We need the foremost cross member of a small rover's welded frame. It joins two 40 mm square aluminium rails, whose inner faces are 470 mm apart, flush with their tops. Take the middle of its length as datum.

- At the datum, an upright bush 20 mm across passes through it and is welded in at top and bottom. The bush holds a post.
- Two upright plates, 8 mm thick, are welded to its top face, centred 25 mm to each side of the datum. They tie the post's head to another member 105 mm behind.
- In a hard landing the post pushes fore and aft with up to 1,850 N. Treat all of it as acting at the datum.

It works outdoors in dry dust. One a year.

The load bends the member level, between two welded ends: 1,850 × 470 / 8 = 109 N·m, at the middle and at the rails. Everything joined to it is welded, so I count on only about 110 MPa, which is what 6061 keeps beside a weld.

A 25 × 25 × 2 tube would see 100 MPa at the bush's hole, which is no margin. A 30 × 30 × 2.5 tube sees 52 MPa there and still fits within the height of the rails. It is stock tube, sawn square to 470 mm, so for a single piece there is nothing to tool up.

The only other work is two drilled holes. One is 20.1 mm across and goes straight down through both walls at mid-length. The 0.1 mm lets the bush slide in for welding.

The other is a 4 mm vent. Without it the bush and the rails seal the tube, and its hot air blows out through the last weld. At mid-length the bush's hole would swallow it, so it goes through the bottom wall only, on its centreline, 120 mm to one side of the datum, where the load hardly bends the member. One is enough, as the air can pass the bush inside the tube.

CAD program (OpenSCAD, mm):

```openscad
// Front member.

$fn = 96;

FRAME_W = 550;
RAIL = 40;
CROSS_L = FRAME_W - 2 * RAIL;
BEAM = 30;
BEAM_WALL = 2.5;
VENT_HOLE = 4;  // lets the air out during welding
VENT_X = 120;  // clear of the bush's hole, where the load hardly bends the member
POST_BUSH_D = 20;
eps = 0.01;

module cross_tube(side, wall) {
    difference() {
        cube([CROSS_L, side, side], center = true);
        cube([CROSS_L + 2 * eps, side - 2 * wall, side - 2 * wall], center = true);
        translate([VENT_X, 0, -side / 2 - eps])
            cylinder(d = VENT_HOLE, h = wall + 2 * eps);
    }
}

difference() {
    cross_tube(BEAM, BEAM_WALL);
    cylinder(r = POST_BUSH_D / 2 + 0.05, h = BEAM + 2 * eps, center = true);
}
```
